- Last mechanical stop for a robot's turning axis, which must travel a little more than a full circle. The part tips to either side and is then backed by the base.
- Datum: its pivot, a 16 mm dowel that points at the turning axis.
- It tips in a slot 27.4 mm wide. At 24° either way the slot's end backs it, from 70 to 103 mm above the pivot. That end lies 20 mm from the part's centre line.
- A steel pin hangs from the turning part, 45 mm across, its end 114 mm above the pivot. Its lowest 20 mm are a 30 mm neck in a polyurethane sleeve 40 mm across. The pin pushes the stop over, and in a crash bends while still pushing.
- Crash load: 80 kN sideways, at first about 115 mm above the pivot, then higher as the pin bends.
- Free height above the pivot: 180 mm.
- Dust and some grease.
- Yearly need: 400.

A crash must bend the pin and leave this part straight, so it is a solid bar of 42CrMo4, 40 x 25 mm. At first the pin pushes opposite the slot's end, so the bar is squeezed rather than bent. As the pin bends, the push climbs toward the bar's free end, which needs the strong steel.

It reaches 155 mm above the pivot. Laid over at 24°, the corner toward the pin still stands about 150 mm high and overlaps the pin's end by some 35 mm, so a bending pin keeps its hold.

The 25 mm thickness leaves 1.2 mm on each side of the slot. The pivot hole is 16.5 mm, loose on its dowel, so the bar tips freely even when painted and dirty. Outline and hole are milled and drilled from flat bar; the foot has 12 mm corners.

CAD program (CadQuery, mm):

```python
"""Swing stop."""

import cadquery as cq

STOP_THICK = 25
STOP_WIDE = 40
STOP_LONG = 155
PIVOT_D = 16

bar = (
    cq.Workplane("XY", origin=(0, 0, -STOP_WIDE / 2))
    .box(STOP_THICK, STOP_WIDE, STOP_LONG + STOP_WIDE / 2, centered=(True, True, False))
    .edges("|X and <Z")
    .fillet(12)
    .edges("|X and >Z")
    .fillet(4)
    .faces(">X")
    .workplane(origin=(0, 0, 0))
    .hole(PIVOT_D + 0.5)
)

result = bar
```
